A box of electrical switches sits above a winch's motor, and this part carries it from two M6 bolts on the winch's frame, outdoors. The bolts stand 127.3 mm apart on a level line and clamp against an upright plane, the datum; the box's floor lies 20.4 mm above them, with two M6 bolts 87.5 mm out from the plane, one in line with the first frame bolt and one 24 mm toward the second. Between the frame bolts a round support, 80 mm in radius and centred 63.6 mm below their line, reaches 19 mm out. A hand may lean on the box with 150 N, though a buffer under its far end meets the motor after 2 mm; 3,000 are needed a year.

This is a flat carrier with two ears turned down to the frame bolts. I cut it from 4 mm S355 by laser and fold both ears on one bend line, so one stroke of the press brake forms them and they stay in plane.

One arm, 19 mm wide, runs straight from the first ear to the box bolts. A crossbar joins it to the second ear and stops the box from twisting. The support's crown comes almost level with the plate's underside, so the crossbar starts 22.5 mm out, 3.5 mm past it.

If the arm took the whole hand load, it would see 150 x 87.5 = 13.1 N m, or 260 MPa at the bend, below the steel's 355. The box would then sag about 3 mm at the buffer, so the buffer meets the motor first and takes part of the load. Zinc plating protects it.

The part in OpenSCAD (millimetres):

```openscad
// Box bracket, drawn upside down: the box's floor lies on z = 0, the datum plane is x = 10,
// and the frame bolts stand at z = 20.4, the first on y = 0.

$fn = 96;
eps = 0.01;

CLEAR_6 = 6.6; // clearance hole
SUPPORT_AT = 78;
TIE_R = 90;
EAR_T = 11;
TIE_Y = TIE_R * cos(45);
TAB_T = 5;
TAB_AT = SUPPORT_AT + EAR_T;
BOX_X = -181.5;
BOX_Y = -26.5;
BOX_RISE = 84;
BASE_BOLTS = [[0, -37], [0, -13]];
BRACKET_T = 4;
BRACKET_W = 19;
BRACKET_R = 6;
CROSSBAR_X = -22;
CORNER_R = 4;

// Section of a sheet that lies on z = 0 and bends square up from x = 0.
module bent(flat, t, r, leg) {
    steps = $fn / 4;
    polygon(concat(
        [[-flat, 0]],
        [for (i = [0:steps]) let (a = -90 + 90 * i / steps)
            [(r + t) * cos(a), r + t + (r + t) * sin(a)]],
        [[r + t, r + t + leg], [r, r + t + leg]],
        [for (i = [0:steps]) let (a = -90 * i / steps)
            [r * cos(a), r + t + r * sin(a)]],
        [[-flat, t]]
    ));
}

BRACKET_AT = -TAB_AT - TAB_T;
BRACKET_LEG = BOX_RISE - TIE_Y - BRACKET_T - BRACKET_R;
BRACKET_HOLES = [for (b = BASE_BOLTS)
    [BOX_X + b[0] - BRACKET_AT + BRACKET_T + BRACKET_R, -(BOX_Y + b[1] + TIE_Y)]];
BRACKET_EYES = [0, -2 * TIE_Y];

// Outline of the plate, with its square ends run on past the bend line to x = end.
module plate_outline(end) {
    x = BRACKET_HOLES[len(BRACKET_HOLES) - 1][0];
    y = BRACKET_HOLES[len(BRACKET_HOLES) - 1][1];
    w = BRACKET_W / 2;
    far = BRACKET_EYES[1];
    polygon([
        [end, w],
        [x - w, w],
        [x - w, y - w],
        [x + w, y - w],
        [x + w, -w],
        [CROSSBAR_X - w, -w],
        [CROSSBAR_X - w, far - w],
        [end, far - w],
        [end, far + w],
        [CROSSBAR_X + w, far + w],
        [CROSSBAR_X + w, -w],
        [end, -w]
    ]);
}

// The bracket upside down, up to its bend: an arm under the box, and a crossbar to the second eye.
module bracket_plate() {
    linear_extrude(BRACKET_T)
        difference() {
            // round all corners, then trim the ends square at the bend line
            offset_end = 2 * CORNER_R;
            intersection() {
                offset(r = -CORNER_R) offset(delta = CORNER_R)
                    offset(r = CORNER_R) offset(delta = -CORNER_R)
                        plate_outline(offset_end);
                translate([-200, -200]) square([200, 300]);
            }
            for (p = BRACKET_HOLES)
                translate(p) circle(d = CLEAR_6);
        }
}

module bracket() {
    difference() {
        union() {
            bracket_plate();
            for (y = BRACKET_EYES)
                translate([0, y, 0]) {
                    rotate([90, 0, 0])
                        linear_extrude(BRACKET_W, center = true)
                            bent(1, BRACKET_T, BRACKET_R, BRACKET_LEG);
                    translate([BRACKET_R, 0, BRACKET_T + BRACKET_R + BRACKET_LEG])
                        rotate([0, 90, 0])
                            cylinder(d = BRACKET_W, h = BRACKET_T);
                }
        }
        for (y = BRACKET_EYES)
            translate([BRACKET_R - eps, y, BRACKET_T + BRACKET_R + BRACKET_LEG])
                rotate([0, 90, 0])
                    cylinder(d = CLEAR_6, h = BRACKET_T + 2 * eps);
    }
}

bracket();
```
